At each end of its travel a robot's elbow lands on one of two polyurethane buffers, and a hard stop on the lower arm has to meet them with up to 610 N·m acting at 82 mm from the elbow's axis. The arm's face offers a round seat there, 19 mm across and 4 mm deep, with an M8 thread in its middle. Counted outward from that face, the buffers, 25 mm across, fill the space from 3 to 24 mm, where the elbow's own face slides past, and a reducer's rim turns at 66.5 mm radius; one dog per robot makes 300 a year.

A force of 610 / 0.082 = 7.4 kN comes from either side, so a round stop is the natural shape: it needs no aligning and offers the same face both ways.

I turn it from C45 bar, 18.92 mm across and 22 long. It drops into the seat by hand, and the seat's edge takes the sideways force, so the screw is not sheared. It stands 18 mm out of the arm, overlaps the buffer by 15 and clears the elbow by 6. The reducer's rim is 6 mm away.

The force acts about 10.5 mm above the arm's face. Bending there is 7,400 × 10.5 / 631 = 123 MPa, well within C45.

A 9 mm hole with a 14 mm counterbore, 9 deep, sinks the screw's head completely. Chamfers of 0.8 mm keep the edges from cutting the polyurethane.

CAD program (CadQuery, mm):

```python
"""J3 dog. z = 0 is its foot, on the floor of the seat; the arm's face lies at z = 4, and z points out of the arm."""

import cadquery as cq

CLEAR = {8: 9}  # ISO 273 medium
SLIP_PLAY = 0.08

edge = 0.8
end = 22
shoulder = 13

# meets the small buffers at 171 degrees up and 91 down
result = (
    cq.Workplane("XY")
    .circle((19 - SLIP_PLAY) / 2)
    .extrude(end)
    .faces(">Z")
    .workplane(origin=(0, 0, end))
    .cboreHole(CLEAR[8], 14, end - shoulder)
    .faces("<Z or >Z")
    .edges()
    .chamfer(edge)
    .edges(cq.selectors.BoxSelector((-5, -5, shoulder - 1), (5, 5, shoulder + 1), boundingbox=True))
    .chamfer(edge)
)
```
